A sloping brace steadies the post that a ram pushes on when a robot's ball pan tips. This part closes the brace's lower end and ties it to the flat sill below.

Datum: the sill's top, under the brace's centreline.

- The brace's end is upright, 40 mm wide and 46 mm high, with its middle 40 mm up.
- The sill is 4 mm steel. It ends 25 mm ahead of the datum and runs on to the rear. Its outer edge is 5 mm outside the brace's end.
- The pan's wall stands 75 mm behind the datum and must not be touched.
- The brace pushes outward with 300 N.
- It is open to rain and hands.
- Thirty a year.

The brace ends above the sill, so something flat must cover its mouth and reach down. I use a 4 mm plate, laser-cut from S235 and tumbled. It leaves 1 mm of sill outside it.

The plate is 96 mm long and 70 mm high. In front it ends flush with the sill, 5 mm past the brace. At the rear it runs on to 4 mm from the pan's wall, which lengthens the weld to the sill. Its top stands 7 mm above the brace, for the upper weld.

The push acts 40 mm above the sill and bends the plate outward: 300 x 40 / (96 x 4² / 6) = 47 MPa.

The upper rear corner is cut off by 18 mm and the upper corners are rounded, since hands reach in here. A 12 mm hole lies behind the brace, clear of its weld.

CAD program (FreeCAD, mm):

```python
"""Knee plate. X runs forward, Y up and Z outward from the brace's end; the brief's datum is at X -475, Y 192."""

import math

import FreeCAD as App
import Part
from FreeCAD import Vector

PAN_FRONT = -550
PAN_LOW = 192
LEVER = (40, 70)
LEVER_X = -475
KNEE_T = 4
KNEE_TOP = 262
UP = Vector(0, 0, 1)


def outline(corners):
    """A polygon; a third number rounds that corner."""
    points = [Vector(corner[0], corner[1], 0) for corner in corners]
    bends = []
    for i, (x, y, *radius) in enumerate(corners):
        point = points[i]
        if not radius:
            bends.append([point])
            continue
        back = (points[i - 1] - point).normalize()
        ahead = (points[(i + 1) % len(points)] - point).normalize()
        half = back.getAngle(ahead) / 2
        setback = radius[0] / math.tan(half)
        middle = point + (back + ahead).normalize() * (radius[0] / math.sin(half) - radius[0])
        bends.append([point + back * setback, middle, point + ahead * setback])
    edges = []
    for i, bend in enumerate(bends):
        edges.append(Part.LineSegment(bends[i - 1][-1], bend[0]).toShape())
        if len(bend) == 3:
            edges.append(Part.Arc(*bend).toShape())
    return Part.Face(Part.Wire(edges))


def plate(corners, thickness, holes=()):
    """A flat plate on z = 0 with round holes (x, y, diameter)."""
    part = outline(corners).extrude(UP * thickness)
    for x, y, diameter in holes:
        part = part.cut(Part.makeCylinder(diameter / 2, thickness + 2, Vector(x, y, -1)))
    return part


rear, front = PAN_FRONT + 4, LEVER_X + LEVER[0] / 2 + 5

result = plate([(rear, PAN_LOW), (front, PAN_LOW), (front, KNEE_TOP, 3), (rear + 18, KNEE_TOP, 5), (rear, KNEE_TOP - 18, 5)], KNEE_T, [(rear + 24, KNEE_TOP - 34, 12)])
Part.show(result)
```
